Design the top frame of a centrifuge: it joins case, bowl, lid and latch. Datum: centre of its floor's upper face, x right, y rear, z up, in mm.

- Case: 172 square outside, top edge at z -2.5; M3 nuts in both sides at y ±43, z -9.5.
- Bowl: 149 outside, hangs by a 158 flange, which is sealed. Two straps hold it down from (62.2, 62.2) and (-62.2, -62.2), z -9.5.
- Lid: 166 wide, underside at z 6. An 84 wide tongue passes out at the front. It opens 115° about y 80.7, z 9.5, and leans on you.
- Hinge: three M3 screws through the rear, pitch 60, z 3.4, pulling 500 N each.
- Latch: 16.5 opening at (68, -68); its housing hangs at z -8.5 from (74.7, -56.3), (52.4, -62.1) and (56.2, -79.7).

Broken pieces mustn't escape round the lid. Mains parts sit below. Limit: 200 square. 1,500 yearly.

So many seats at different heights call for a moulding. Flame-retardant ABS suits the mains parts below.

The floor is 2.5 mm thick with a 152 mm opening, so the bowl's flange overlaps its edge by 3 mm. A 12 mm rim surrounds the lid in a 167.2 mm well, 0.6 mm clear a side at its foot. The front notch lets the tongue out; a sill in it, 5.7 mm high, closes the way under the lid.

The skirt reaches 12 mm down the case with 0.6 mm play. Pads behind the side screws cut that to 0.3 mm, so tightening hardly bends it.

At the rear, 9.4 mm seats take large washers on 3.3 mm of wall: 500 N over 53 mm² is about 10 MPa. The rim is sloped there to carry the open lid.

Five bosses, 6 and 7 mm long with 2.3 mm pilots, take tapping screws. Walls have draft, and slides form the side holes.

CAD program (build123d, mm):

```python
"""Deck."""

from math import cos, radians, sin, tan
from build123d import *

DOWN = (Align.CENTER, Align.CENTER, Align.MAX)
FLIP = (180, 0, 0)
DRAFT, RIB_DRAFT = 1, 0.5
M3_LOOSE = 3.6
TAPPING_PILOT = 2.3
BOSS_D = 6.5
CASE_W = 172
CASE_T = 1.2
CASE_Z = 20
CASE_H = 191
CASE_IN = CASE_W / 2 - CASE_T
SIDE_SCREW_Z, SIDE_SCREW_PITCH = 204, 86
DECK_W, DECK_R, DECK_T, SKIRT_H, SKIRT_LEAN = 178, 4, 2.5, 14.5, 2
DECK_Z = CASE_Z + CASE_H + DECK_T
RIM_H, RIM_LEAN, WELL_W = 12, 13, 167.2
CASE_PLAY, PAD_PLAY, PAD_W = 1.2, 0.6, 12  # room round the case, less at the pads behind the screws
NOTCH = [(43.5, 0), (46, 5), (49, 5.5), (51.5, RIM_H)]  # half width and height, up the front notch
SPOT_D, SPOT_X = 6.4, 88.5  # seats of the screw heads
SILL_T, SILL_H = 2.4, 5.7  # closes the notch under the tongue, 0.3 mm short of the shut lid
WASHER_D = 9
SPOT_REAR = 4.8
BOWL_R = 73
BOWL_T = 1.5
BOWL_DEEP = 76
FLANGE_BEND = 2
BOWL_Z = DECK_Z - BOWL_DEEP
STUD_FLANGE = 0.8
CLIP_T = 2
CLIP_BOSS = 7
CLIP_TURNS = (45, 225)
CLIP_SCREW_R = 88
CLIP_H = BOWL_DEEP - DECK_T - CLIP_BOSS + STUD_FLANGE
LID_TOP = 224.5
LID_OPEN = 115
LEAF_T = 1.5
KNUCKLE = 12.7
KNUCKLES = 13
KNUCKLE_GAP = 0.4
PIN_D = 3
PIN_PLAY = 0.2
HINGE_L = KNUCKLES * KNUCKLE - KNUCKLE_GAP
HINGE_Z = LID_TOP - PIN_D / 2
DECK_LEAF_R = (PIN_D + PIN_PLAY) / 2 + LEAF_T
HINGE_Y = WELL_W / 2 + (HINGE_Z - DECK_Z) * tan(radians(DRAFT)) - DECK_LEAF_R
DECK_SCREW_AT = 6.1
HINGE_PITCH = 60
DECK_LEAF = Location(Plane((0, HINGE_Y, HINGE_Z), (-1, 0, 0), (0, cos(radians(DRAFT)), -sin(radians(DRAFT)))))
LATCH_AT = (68, -68)
SOCKET_HOLE = 16.5
LATCH_H = 6
LATCH_T = 3
LATCH_BOSSES = [(-9, -10), (14, -9), (14, 9)]
LATCH_Z = DECK_Z - DECK_T - LATCH_H
LATCH = Location((*LATCH_AT, LATCH_Z), (0, 0, 192))
SIDE_SCREWS = [Location((side * CASE_IN, y * SIDE_SCREW_PITCH / 2, SIDE_SCREW_Z), (0, -90 * side, 0)) for side in (1, -1) for y in (1, -1)]
HINGE_SCREWS = [DECK_LEAF * Location((i * HINGE_PITCH, -DECK_SCREW_AT, DECK_LEAF_R - LEAF_T), (180, 0, 0)) for i in (-1, 0, 1)]
CLIPS = [Location((0, 0, BOWL_Z - STUD_FLANGE), (0, 0, turn)) for turn in CLIP_TURNS]
CLIP_SCREWS = [p * Location((CLIP_SCREW_R, 0, CLIP_H - CLIP_T), FLIP) for p in CLIPS]
LATCH_SCREWS = [LATCH * Location((*p, -LATCH_T), FLIP) for p in LATCH_BOSSES]


def deck_side_holes():
    with BuildPart() as holes:
        with Locations((0, 0, -DECK_Z)), Locations(*SIDE_SCREWS):
            Cylinder(M3_LOOSE / 2, 8, align=DOWN)
            with Locations((0, 0, CASE_IN - SPOT_X)):
                Cylinder(SPOT_D / 2, 6, align=DOWN)
        # The rear seats are square to the leaning screws, but their walls run level, the way the mould's slide draws
        for d, start, length in ((M3_LOOSE, 0, 10), (WASHER_D + 0.4, SPOT_REAR, 6)):
            with BuildSketch(*[Plane(Pos(0, 0, -DECK_Z) * p).offset(-start) for p in HINGE_SCREWS]):
                Circle(d / 2)
            extrude(amount=length, dir=(0, 1, 0))
    return holes.part


with BuildPart() as deck:
    with BuildSketch() as crease:
        RectangleRounded(DECK_W, DECK_W, DECK_R)
    extrude(amount=RIM_H, taper=RIM_LEAN)
    fillet(deck.edges().group_by(Axis.Z)[-1], 0.8)
    extrude(crease.sketch, -SKIRT_H, taper=SKIRT_LEAN)
    # Well for the lid, and room for the case
    with BuildSketch():
        RectangleRounded(WELL_W, WELL_W, 1)
    extrude(amount=RIM_H, taper=-DRAFT, mode=Mode.SUBTRACT)
    with BuildSketch(Plane.XY.offset(-DECK_T)):
        RectangleRounded(CASE_W + CASE_PLAY, CASE_W + CASE_PLAY, 2 * CASE_T)
    extrude(amount=DECK_T - SKIRT_H, taper=-RIB_DRAFT, mode=Mode.SUBTRACT)
    with BuildSketch(Plane.XY.offset(-DECK_T)), GridLocations(CASE_W + PAD_PLAY + 2, SIDE_SCREW_PITCH, 2, 2):
        Rectangle(2, PAD_W)
    extrude(amount=DECK_T - SKIRT_H, taper=RIB_DRAFT)
    with BuildSketch(Plane.XZ.offset(WELL_W / 2 - 1)):
        Polygon(*NOTCH, *[(-x, z) for x, z in reversed(NOTCH)], align=None)
    extrude(amount=10, mode=Mode.SUBTRACT)
    with BuildSketch(), Locations((0, -WELL_W / 2)):
        Rectangle(2 * NOTCH[-1][0], SILL_T)
    extrude(amount=SILL_H, taper=DRAFT)
    # Slope on the rear rim, on which the open lid leans
    with Locations(Location((0, HINGE_Y, HINGE_Z - DECK_Z), (-LID_OPEN, 0, 0))):
        Box(HINGE_L + 0.4, 10, PIN_D + 2 * LEAF_T, align=(Align.CENTER, Align.MAX, Align.CENTER), mode=Mode.SUBTRACT)
    Hole(BOWL_R + BOWL_T + FLANGE_BEND - 0.5)
    with Locations(LATCH_AT):
        Hole(SOCKET_HOLE / 2)
    # Screw bosses for the latch and for the bowl's clips
    for places, height in ((LATCH_SCREWS, LATCH_H), (CLIP_SCREWS, CLIP_BOSS)):
        centres = [(p.position.X, p.position.Y) for p in places]
        with BuildSketch(Plane.XY.offset(-DECK_T)), Locations(*centres):
            Circle(BOSS_D / 2)
        extrude(amount=-height, taper=RIB_DRAFT)
        with BuildSketch(Plane.XY.offset(-DECK_T - height)), Locations(*centres):
            Circle(TAPPING_PILOT / 2)
        extrude(amount=height + 1, taper=RIB_DRAFT, mode=Mode.SUBTRACT)
    add(deck_side_holes(), mode=Mode.SUBTRACT)

result = deck.part
```
